A clamp presses on finished aluminium parts and must leave no mark. We need the small replaceable pad between its steel bolt and the work.

The bolt's end is a flat hexagon face, 13 mm across flats; use it as the datum. In its middle is a 5 mm hole, 3.5 mm deep, with a 0.5 mm chamfer. From 1.9 to 3.4 mm deep the hole widens to a groove 5.6 mm across. The pad should push in by hand or with a light press, stay in when the clamp lifts, and come out when it is worn.

It is squeezed with up to 739 N, square to the face, many times a shift, in coolant mist and fine chips. It should not reach past the hexagon. Plan for 3,000 a year, plus spares.

Acetal is softer than the aluminium it touches, takes up little coolant and springs well enough for a snap fit. At this number I turn it from bar and pay for no mould.

The disc is 10 mm across and 2 mm thick, inside the hexagon. A 1 mm radius on its working edge leaves an 8 mm flat, so 739 N makes about 15 MPa, well within what acetal carries. The disc's back rests on the steel around the hole, and the stem takes none of the load.

The stem is 5.05 mm thick, a light press in the 5 mm hole, and 3 mm long, so it does not touch bottom. A ring 5.25 mm across starts 2 mm from the back, 0.1 mm past the groove's edge, and springs out behind it. Above the ring the end tapers to 4.4 mm to find the hole. A 3 mm hole up the stem leaves a 1 mm wall, which can give as the ring goes through.

The part in CadQuery (millimetres):

```python
"""Pad."""

import math
import cadquery as cq

EDGE = 0.3
DRILL_POINT = 140
PAD_D, PAD_H, PAD_R = 10, 2, 1
PAD_HOLE, PAD_STEM_D, PAD_STEM_L, PAD_HOLLOW = 5, 5.05, 3, 3  # pressed in
BEAD_D, BEAD_Z, BEAD_W = 5.25, 2, 0.3  # a ring on the pad's stem


def point_length(d):
    return d / 2 / math.tan(math.radians(DRILL_POINT / 2))


def turned(outline):
    """Revolves an outline of (radius, z) about Z."""
    return cq.Workplane("XZ").polyline(outline).close().revolve(360, (0, 0), (0, 1))


def drilled(z, d, depth):
    """A blind hole with the drill's point, down from the height z."""
    return turned([(0, z), (d / 2, z), (d / 2, z - depth), (0, z - depth - point_length(d))])


pad = cq.Workplane("XY").circle(PAD_D / 2).extrude(-PAD_H).faces("<Z").edges().fillet(PAD_R)
stem = turned([(0, 0), (PAD_STEM_D / 2, 0), (PAD_STEM_D / 2, BEAD_Z), (BEAD_D / 2, BEAD_Z), (BEAD_D / 2, BEAD_Z + BEAD_W),
               (PAD_HOLE / 2 - EDGE, PAD_STEM_L), (0, PAD_STEM_L)])

result = pad.union(stem).cut(drilled(PAD_STEM_L, PAD_HOLLOW, PAD_STEM_L - 1))
```
